Three cable bushings of a 15 kV cabinet sit in this wall between high-voltage bay and cable bay, at y 0 and ±184 mm from the middle and 588 mm above the pad; each has a 68 mm neck, a 108 mm flange on the cable side and three M8 clamp bolts on a 127 mm circle at 30, 150 and 270 degrees. One phase of 600 A, 60 Hz passes through each, and a cable pulls down with 1 kN, 128 mm in front of the wall. Neighbouring panels leave heights 392.75 to 757.25 free, M8 threads wait in posts at y ±924 (heights 430 and 720; outer faces at ±949) and in a rail at y 0 and ±609.6 (height 720), and a 30 x 50 mm tube, 1,790 mm long, will be welded along the foot on the cable side; 150 a year, in damp air.

A single phase through a hole in mild steel magnetises the rim and heats it. Stainless 304 is practically non-magnetic, so the holes need no slots between them, and it needs no paint. The panel is 4 mm sheet, laser cut, bent and passivated.

It measures 1,898 x 363.5 mm, out to the posts' faces and with 0.5 mm left at each neighbour. All four edges are folded 36 mm toward the cables, which stiffens the sheet and leaves the bay side flat. The tube fits inside the lower fold.

The 72 mm holes clear the necks by 2 mm all round. The clamp threads are tapped in the sheet, about three pitches deep. A pull of 1 kN at 128 mm tips the flange about its lower edge, 86 mm below the two upper bolts: 128/0.086/2 = 744 N each.

Seven 10 mm holes, four at the posts and three at the rail, spread the load along the panel.

The part in build123d (millimetres):

```python
"""Source bushing panel.

It lies with its bay side on z = 0 and z toward the cables; x is the brief's y, and y = 0 is 575 above the pad.
"""

from math import atan2, cos, degrees, radians, sin, tan
from build123d import *

SHEET = 3
HEAVY = 4
SILL_H, HEADER_H, EAVES = 70, 75, 1524
HEADER_Z = EAVES - HEADER_H
WALL_RAIL_H = 50
WALL_RAIL_Z = (SILL_H + SHEET + WALL_RAIL_H / 2, HEADER_Z - SHEET - WALL_RAIL_H / 2)
BAY_TOP = 1458
BAY_BOTTOM = 17
POST = (76, 50)
POST_Y = 924
POST_BACK = POST_Y + POST[1] / 2
TIE_LUG = (45, 10, 40)
TIE_PLAY = 5
PANEL_DEPTH, PANEL_GAP = 36, 0.5
LOWER_PANEL, BUSHING_PANEL, SHELF_PANEL, VFI_PANEL, TOP_PANEL = (BAY_BOTTOM, 393), (393, 757), (757, 830), (830, 1316), (1316, BAY_TOP)
PANEL_SCREWS = {LOWER_PANEL: (55, 355), BUSHING_PANEL: (430, 720), SHELF_PANEL: (793,), VFI_PANEL: (937, 1241), TOP_PANEL: (1360,)}
WAY_PITCH, PHASE_PITCH = 609.6, 184
BAYS = (-WAY_PITCH, 0, WAY_PITCH)
SOURCE_WAYS = (0,)
PHASES = (-PHASE_PITCH, 0, PHASE_PITCH)
BUSHING_Z = 588
BUSHING_HOLE = 72
BUSHING_PCD = 127
RAIL_BOLTS = [(y, PANEL_SCREWS[BUSHING_PANEL][1]) for y in BAYS]


def polar(start, length, angle):
    return start[0] + length * cos(radians(angle)), start[1] + length * sin(radians(angle))


def heading(start, end):
    return degrees(atan2(end[1] - start[1], end[0] - start[0]))


def seen_from(origin, *points):
    return [(p[0] - origin[0], p[1] - origin[1]) for p in points]


CLAMP_BOLTS = [polar((0, 0), BUSHING_PCD / 2, a) for a in (30, 150, 270)]
O = (0, 0)
CUT = Mode.SUBTRACT


def front(y):
    """The plane of x and z at y; it extrudes toward -y."""
    return Plane.XZ.offset(-y)


def across(axis, at):
    return {"x": Plane.YZ.offset(at), "y": front(at), "z": Plane.XY.offset(at)}[axis]


def run(section, axis, start, end, mode=Mode.ADD):
    """Extrudes a section along an axis; it is drawn in the other two, in the order x, y, z."""
    extrude(across(axis, start) * section, amount=end - start, dir=[float(axis == a) for a in "xyz"], mode=mode)


def boss(d, axis, start, end, places=(O,), mode=Mode.ADD):
    with BuildSketch() as circles:
        with Locations(*places):
            Circle(d / 2)
    run(circles.sketch, axis, start, end, mode)


def holes(d, axis, start, end, places=(O,)):
    boss(d, axis, start, end, places, CUT)


def windows(size, radius, axis, start, end, places=(O,)):
    with BuildSketch() as openings:
        with Locations(*places):
            RectangleRounded(*size, radius)
    run(openings.sketch, axis, start, end, CUT)


def outline(*corners):
    """A face through corners (u, v), or (u, v, radius) where rounded."""
    ends, edges = [], []
    for before, here, after in zip(corners[-1:] + corners[:-1], corners, corners[1:] + corners[:1]):
        p = Vector(*here[:2])
        if len(here) < 3 or not here[2]:
            ends.append((p, None, p))
            continue
        a, b = (Vector(*before[:2]) - p).normalized(), (Vector(*after[:2]) - p).normalized()
        half = radians(a.get_angle(b)) / 2
        ends.append((p + a * (here[2] / tan(half)), p + (a + b).normalized() * (here[2] / sin(half) - here[2]), p + b * (here[2] / tan(half))))
    for (start, middle, end), following in zip(ends, ends[1:] + ends[:1]):
        if middle is not None:
            edges.append(Edge.make_three_point_arc(start, middle, end))
        if (following[0] - end).length > 1e-6:
            edges.append(Edge.make_line(end, following[0]))
    return Face(Wire(edges))


def folded(path, t, r=None):
    """The section of a sheet t thick that lies to the left of path, bent at inside radius r (t if not given)."""
    r = r or t
    ways = [heading(a, b) for a, b in zip(path, path[1:])]
    near, far = [], []
    for p, a, b in zip(path, ways[:1] + ways, ways + ways[-1:]):
        turn = (b - a + 180) % 360 - 180
        near.append((*p, turn and r + t * (turn > 0)))
        far.append((*polar(p, t / cos(radians(turn / 2)), a + turn / 2 + 90), turn and r + t * (turn < 0)))
    return outline(*near, *reversed(far))


def pan(length, width, depth, t, r=None):
    """A sheet on z = 0 with its four edges folded up, relieved at the corners."""
    bend = t + (r or t)
    for axis, a, b in (("y", length / 2, width / 2), ("x", width / 2, length / 2)):
        run(folded([(-a, depth), (-a, 0), (a, 0), (a, depth)], t, r), axis, bend + 0.5 - b, b - bend - 0.5)
        for s in (-1, 1):
            run(outline((s * a, bend + 0.5), (s * a, depth), (s * (a - t), depth), (s * (a - t), bend + 0.5)), axis, t + 0.3 - b, b - t - 0.3)


def both(*values):
    return [s * v for v in values for s in (-1, 1)]


def grid(us, vs):
    return [(u, v) for u in us for v in vs]


def middle(span):
    return sum(span) / 2


def panel_thread(span):
    return 8 if span == BUSHING_PANEL else 6


def barrier(span, t=SHEET, r=None):
    """A barrier panel between two heights, flanged toward the cable bay. Gives the height of its middle."""
    mid = middle(span)
    pan(2 * POST_BACK, span[1] - span[0] - PANEL_GAP, PANEL_DEPTH, t, r)
    holes(panel_thread(span) + 2, "z", 0, t, grid(both(POST_Y), [z - mid for z in PANEL_SCREWS[span]]))
    for z in WALL_RAIL_Z:
        if span[0] < z < span[1]:
            windows((POST[1] + 4, TIE_LUG[2] + 2 * TIE_PLAY), 2, "z", 0, PANEL_DEPTH, grid(both(POST_BACK), [z - mid]))  # only in panels at these two heights; this one has none
    return mid


ways = SOURCE_WAYS

with BuildPart() as part:
    mid = barrier(BUSHING_PANEL, HEAVY, 5)
    bushings = grid([y + d for y in ways for d in PHASES], [BUSHING_Z - mid])
    holes(BUSHING_HOLE, "z", 0, HEAVY, bushings)
    holes(8, "z", 0, HEAVY, [(y + u, z + v) for y, z in bushings for u, v in CLAMP_BOLTS])
    holes(10, "z", 0, HEAVY, seen_from((0, mid), *RAIL_BOLTS))

result = part.part
```
